Three shaft ends on a transport dolly need the same retaining part, held by an M16 × 40 bolt in the end of the shaft. Two are 50 mm drive shafts, each carrying a 65 kg gearmotor on a hollow sleeve of 50 mm bore and 70 mm outside; the shaft ends 0.5 mm proud of the sleeve. The third is a 40 mm hinge pin that ends 1 mm proud of a plate with a 40 mm hole. The threads are 38 mm deep or more. Nothing heavier than a sideways knock of the gearmotor's own weight, 640 N, acts along the shafts. With ten machines a year, 30 are used.

One disc can serve all three ends if it seats on the shaft and overlaps what it retains. The shafts stand proud, so the bolt clamps the disc to steel, and the sleeve or plate keeps its 0.5 or 1 mm of play.

An outside diameter of 62 mm covers 6 mm of the gearbox sleeve all round, and 11 mm of the plate around the hinge pin. The bore is 17.5 mm, the normal clearance for M16. At 8 mm thick the disc is stiff under the bolt head, and 32 mm of the bolt remain for the thread, 6 mm short of the shallower hole's bottom.

I turn and drill it from S235 bar, break the edges 0.5 mm and zinc-plate it.

The model, in CadQuery:

```python
"""End washer."""

import cadquery as cq

END_WASHER = (62, 8)
CLEAR = {3: 3.4, 4: 4.5, 5: 5.5, 6: 6.6, 8: 9, 10: 11, 12: 13.5, 16: 17.5, 20: 21}

d = END_WASHER[0]
bore = CLEAR[16]
length = END_WASHER[1]
edge = 0.5

result = (
    cq.Workplane("XY")
    .circle(d / 2)
    .circle(bore / 2)
    .extrude(length)
    .edges("%CIRCLE")
    .chamfer(edge)
)
```
